Design the fixed abutment for a track tensioner on a small tracked vehicle: it holds the adjusting screw that pushes the rear axle backward.

1. It sits on the outside of a 4.8 mm steel frame plate that has two M5 threads, 25 mm apart, one above the other. The adjusting screw's line passes midway between them.
2. The screw is M6, runs horizontally along the plate, and has its axis 6.35 mm off the plate's face.
3. The sliding block that it pushes can come within 8.0 mm of the line through the two M5 threads.
4. Up to 13.3 mm may stand out from the plate.
5. The screw pushes back on the part with 2,200 N at peak track pull.
6. It is exposed to mud and washing. Annual need: 400.

The adjusting screw needs a long thread close to the plate, so I use a solid block, 40 mm high, from 15.875 x 12.7 mm mild steel bar. It is sawn, drilled, tapped, tumbled and powder coated.

The M6 thread runs through all 15.9 mm, over two and a half diameters, at half the block's thickness. The block reaches 7.94 mm behind the fixing holes, just short of the slide.

Two 5.5 mm holes are countersunk to 11.2 mm, which keeps the M5 heads flush. Each screw takes 1,100 N in shear, 77 MPa on its thread section. The push also tips the block with 2,200 x 6.35 = 14 N m, which adds about 0.9 kN of pull per screw. At 40 mm high, 1.9 mm of metal stays outside each countersink.

The model, in build123d:

```python
"""Tension lug. The origin lies on the frame plate's face, midway between its two M5 threads; x runs along the adjusting screw, y is upright, and z points away from the plate."""

from collections import namedtuple
from build123d import *

Holes = namedtuple("Holes", "places d depth kind sink", defaults=("plain", 0))  # kind: plain, reamed, tapped; stopped; blind (stopped and tapped)


def at(origin, z=(0, 0, 1), x=None):
    """A place whose z axis points along z."""
    return Location(Plane(origin, x or ((0, 1, 0) if abs(Vector(z).X) > 0.01 else (1, 0, 0)), z))


SIDES = (-1, 1)  # the fixing holes, one on each side of the adjusting screw
ON = (Align.CENTER, Align.CENTER, Align.MIN)
PITCH = {3: 0.5, 4: 0.7, 5: 0.8, 6: 1, 8: 1.25, 10: 1.5, 12: 1.5, 16: 1.5, 20: 1.5}  # M12 and up: the fine threads of glands
SLAB = 12.7
LUG_SIZE = (15.875, 40)
LUG_SCREWS = 25
LUG_HOLES = [Holes([Pos(0, s * LUG_SCREWS / 2, SLAB) for s in SIDES], 5.5, SLAB, sink=11.2),
             Holes([at((LUG_SIZE[0] / 2, 0, SLAB / 2), (1, 0, 0))], 6, LUG_SIZE[0], "tapped")]


def drill_depth(holes):
    """How deep the tap drill's full diameter goes."""
    return holes.depth + 1.6 * PITCH[holes.d] if holes.kind == "blind" else holes.depth


def drill(*sets):
    """Cuts sets of holes in the piece that is being built. Blind holes end in the drill's point."""
    for holes in sets:
        r, deep = holes.d / 2, drill_depth(holes)
        core = r - PITCH[holes.d] / 2 if holes.kind == "blind" else r
        mouth = [(holes.sink / 2, 0), (r, r - holes.sink / 2)] if holes.sink else [(r, 0)]
        floor = [(core, -holes.depth), (core, -deep)] if holes.kind == "blind" else []
        with BuildSketch(Plane.XZ) as section:
            Polygon((0, -deep - (0.6 * core if holes.kind in ("blind", "stopped") else 0)), *floor[::-1], (r, -holes.depth), *mouth[::-1], (0, 0), align=None)
        tool = revolve(section.sketch, Axis.Z, mode=Mode.PRIVATE)
        with Locations(*holes.places):
            add(tool, mode=Mode.SUBTRACT)


with BuildPart() as lug:
    Box(*LUG_SIZE, SLAB, align=ON)
    drill(*LUG_HOLES)

result = lug.part
```
